Small retainers hold the pins and plates of a pupil-built excavator arm. One design has to serve every place on the arm.

- Pin: hard stainless wire, 2.0 mm, with 0.3 mm chamfers at its ends.
- The plates beside it have 2.2 mm holes, and some of them turn against it.
- In the tightest place there is 4.0 mm between two plates, and one of them must stay free.
- At the pin ends, at least 5.5 mm of pin stands out beyond the plate.
- A ten-year-old pushes it on by finger, with no more than about 25 N, and it must stay where it is put.
- Some are pushed well along the pin, so they shouldn't drag over their whole length.
- It is taken off and reused, indoors, with some water about.
- 18 in each kit, 360,000 a year.

A soft push-on ring does this without a screw or a groove in the pin, and the quantity pays for an injection mould. LDPE stretches, recovers and isn't harmed by water.

The length is 3.5 mm, which leaves 0.5 mm in the tightest place. At 6 mm across, the collar covers the 2.2 mm holes well and is big enough to hold.

Most of the bore is 2.05 mm and clears the pin. Only a ring in the middle, 0.8 mm long and 1.85 mm across, grips it. I estimate 20 N to push it on, to be tested. Both ends of the bore have 0.3 mm lead-ins.

The mould parts at the flat face, with 1° of draft outside and an R0.6 edge at the far end. Core pins from the two sides meet at the grip ring, so the ring isn't an undercut.

The part in CadQuery (millimetres):

```python
"""Collar."""

import math
import cadquery as cq

COLLAR_D = 6
COLLAR_L = 3.5
COLLAR_BORE = 2.05  # clears the pin
COLLAR_RING_D = 1.85  # only this ring in the bore grips: about 20 N to push on
COLLAR_RING_L = 0.8
COLLAR_EDGE_R = 0.6
COLLAR_LEAD_IN = 0.3
COLLAR_DRAFT = 1


top_r = COLLAR_D / 2 - COLLAR_L * math.tan(math.radians(COLLAR_DRAFT))
profile = [
    (COLLAR_BORE / 2 + COLLAR_LEAD_IN, 0),
    (COLLAR_D / 2, 0),
    (top_r, COLLAR_L),
    (COLLAR_BORE / 2 + COLLAR_LEAD_IN, COLLAR_L),
    (COLLAR_BORE / 2, COLLAR_L - COLLAR_LEAD_IN),
    (COLLAR_BORE / 2, (COLLAR_L + COLLAR_RING_L) / 2 + COLLAR_LEAD_IN),
    (COLLAR_RING_D / 2, (COLLAR_L + COLLAR_RING_L) / 2),
    (COLLAR_RING_D / 2, (COLLAR_L - COLLAR_RING_L) / 2),
    (COLLAR_BORE / 2, (COLLAR_L - COLLAR_RING_L) / 2 - COLLAR_LEAD_IN),
    (COLLAR_BORE / 2, COLLAR_LEAD_IN),
]
collar = (
    cq.Workplane("XZ")
    .polyline(profile)
    .close()
    .revolve(360, (0, 0, 0), (0, 1, 0))
    .faces(">Z")
    .edges(cq.selectors.RadiusNthSelector(-1))
    .fillet(COLLAR_EDGE_R)
)

result = collar
```
